The barrel of a lancing pen is a stainless tube with a 0.4 mm wall, too thin to thread, yet a collar must screw into its rear end and come out again for service. Design the piece that makes this possible. From the tube's rear face inward, the bore is 9.2 mm, with a 0.2 mm chamfer that opens to 9.6 mm. The collar has a plain land, 8.0 mm across, reaching 0.3 mm in, and an M8 × 0.5 thread from 1.6 to 6.0 mm. Its rim clamps a clip's flat eye, with an 8.1 mm hole, onto the rear face. With the collar off, moving parts 7.3 mm across have to pass through. The collar is tightened by hand and must not turn this piece in the tube. It is hidden in use. 100,000 a year.

Because it is hidden, plain brass C360 will do, turned, threaded and left unplated.

It is a sleeve 6 mm long, just enough to take the whole of the collar's thread. The outside is 9.22 mm, 0.02 mm tight in the tube, and knurled so that the collar's torque can't turn it. A lead at the front starts it straight. At the rear a lip widens to 9.6 mm and seats in the tube's chamfer, which sets the depth of pressing and brings the rear face flush for the clip's eye.

The M8 × 0.5 thread has a crest bore of about 7.46 mm, so the 7.3 mm parts pass with 0.08 mm all round. A counterbore 8.1 mm across and 0.5 mm deep clears the collar's land. Between the thread's root and the seat 0.6 mm of wall remains.

CAD program (CadQuery, mm):

```python
"""Bush. Gives the thin barrel a thread for the collar, and the clip's eye a face to be clamped on.

It lies along x from its front end; the tube's rear face is at x = 6. Knurl and thread are drawn plain.
"""

import cadquery as cq

EDGE = 0.2
REAR_M = 8
BARREL_BORE = 9.2
LIP_H = 0.2
BUSH_L = 6
PLUG_TIGHT = 0.02
EYE_D = 8.1
LEAD = 0.5
PLUG_D = BARREL_BORE + PLUG_TIGHT
LIP_D = BARREL_BORE + 2 * LIP_H
BUSH_OUTSIDE = [(0, PLUG_D - 2 * EDGE), (LEAD, PLUG_D), (BUSH_L - LIP_H, PLUG_D), (BUSH_L, LIP_D)]
BUSH_INSIDE = [(0, REAR_M), (BUSH_L - LEAD, REAR_M), (BUSH_L - LEAD, EYE_D), (BUSH_L, EYE_D)]


def half_section(*rows):
    """The area between the axis and an outline, to be revolved."""
    points = [(rows[0][0], 0), *[(x, d / 2) for x, d in rows], (rows[-1][0], 0)]
    return cq.Workplane("XY").polyline(points).close()


bush = (
    half_section(*BUSH_OUTSIDE)
    .revolve(360, (0, 0, 0), (1, 0, 0))
    .cut(half_section(*BUSH_INSIDE).revolve(360, (0, 0, 0), (1, 0, 0)))
)

result = bush
```
